This plate is the base of a small wooden toy rover; 20,000 are needed a year. Measure from the middle of its front edge, x across and y rearward. All the tabs that enter it are 2 mm thick. Running fore and aft are 10 mm tabs from below at x ±20, y 19 and 77, and 7 mm tabs from above at x ±7, y 9.5 and x ±14, y 45. Running across are 7 mm tabs at x ±6.5 and ±20.5, y 52. A gear 24 mm across and 1.5 mm wide turns at x 0, y 19, its axle 10.5 mm below the plate. A motor's 6.2 mm boss must sit at x 0, y 33.05 within 0.05 mm, after a 6 mm worm has passed through. Two 3.6 mm wire splices are strapped down at x −6, y 75 by a 2.5 mm tie. The wheels' inner faces are at x ±30, and the rover may end at y 110. The front pair of upper tabs brings 20 N down.

Everything meets this plate in slots and holes that go straight through, so it is one laser-cut outline in 2 mm plywood, 52 × 90 mm with 3 mm corners. The width leaves 4 mm to each wheel. Slots are 2 mm wide and 0.05 mm shorter than their tabs, so the tabs press in.

At the underside the gear is 2 × √(12² − 10.5²) = 11.6 mm long. Its slot is 14.5 × 5 mm and continues as a 3 mm throat into the motor's hole. That hole is 6.25 mm: it passes the worm and leaves the boss 0.03 mm each way at most, which keeps the gear and worm at their distance.

Two 3.5 × 2 mm slots, one on each side of the splices, take the tie. The 11.5 mm of wood ahead of the gear slot joins the two sides where the 20 N comes down.

The part in CadQuery (millimetres):

```python
"""Deck."""

import cadquery as cq

SIDES = (-1, 1)
ON_EDGE = (True, False)
PLY = 2  # set to the measured thickness of each batch: the slots follow it
TAB, SHORT_TAB = 10, 7
TAB_PRESS = 0.05  # a slot is this much shorter than its tab
FRONT_Y, WHEELBASE = 19, 58
AXLE_YS = (FRONT_Y, FRONT_Y + WHEELBASE)
BRACKET_X = 20
MODULE = 0.5
TEETH = 46
WORM_D = 6
MESH_SPREAD = 0.05  # added to the pitch radii: the teeth have 0.09 of play, and run from 0.12 nearer to 0.28 further apart
GEAR_PITCH_R, WORM_PITCH_R = MODULE * TEETH / 2, WORM_D / 2 - MODULE
MOTOR_Y = FRONT_Y + GEAR_PITCH_R + WORM_PITCH_R + MESH_SPREAD
DECK_W, DECK_R = 52, 3
DECK_L = 90
GEAR_SLOT_W, GEAR_SLOT_FROM = 5, 11.5
GEAR_SLOT_TO = 26  # under the motor the slot narrows, so that the pilot hole wraps the boss
THROAT_W, PILOT_PLAY = 3, 0.05  # the pilot hole passes the worm and holds the motor's boss to 0.03 each way
POST_X = 7
POST_Y = 9.5
ARM_Y = 52
ARM_TAB_XS = (6.5, 20.5)
GUSSET_X = 14
GUSSET_L = 12
GUSSET_Y = ARM_Y - PLY / 2 - GUSSET_L / 2
BOSS_D = 6.2
SPLICE_D = 3.6
SPLICE_X = -6
SPLICE_Y = 75
TIE_SLOT_L = 3.5  # the tie straps both splices to the deck through two slots


deck = (
    cq.Workplane("XY")
    .box(DECK_W, DECK_L, PLY, centered=(True, False, False))
    .edges("|Z")
    .fillet(DECK_R)
    # slots for tabs
    .pushPoints([(s * BRACKET_X, y) for s in SIDES for y in AXLE_YS])
    .rect(PLY, TAB - TAB_PRESS)
    .cutBlind(PLY)
    .pushPoints([(s * x, y) for s in SIDES for x, y in ((POST_X, POST_Y), (GUSSET_X, GUSSET_Y))])
    .rect(PLY, SHORT_TAB - TAB_PRESS)
    .cutBlind(PLY)
    .pushPoints([(s * x, ARM_Y) for s in SIDES for x in ARM_TAB_XS])
    .rect(SHORT_TAB - TAB_PRESS, PLY)
    .cutBlind(PLY)
    # gear slot, throat and pilot hole
    .pushPoints([(0, GEAR_SLOT_FROM)])
    .rect(GEAR_SLOT_W, GEAR_SLOT_TO - GEAR_SLOT_FROM, centered=ON_EDGE)
    .cutBlind(PLY)
    .pushPoints([(0, GEAR_SLOT_FROM)])
    .rect(THROAT_W, MOTOR_Y - GEAR_SLOT_FROM, centered=ON_EDGE)
    .cutBlind(PLY)
    .pushPoints([(0, MOTOR_Y)])
    .circle((BOSS_D + PILOT_PLAY) / 2)
    .cutBlind(PLY)
    # tie slots
    .pushPoints([(SPLICE_X, SPLICE_Y + s * (SPLICE_D + PLY / 2)) for s in SIDES])
    .rect(TIE_SLOT_L, PLY)
    .cutBlind(PLY)
)

result = deck
```
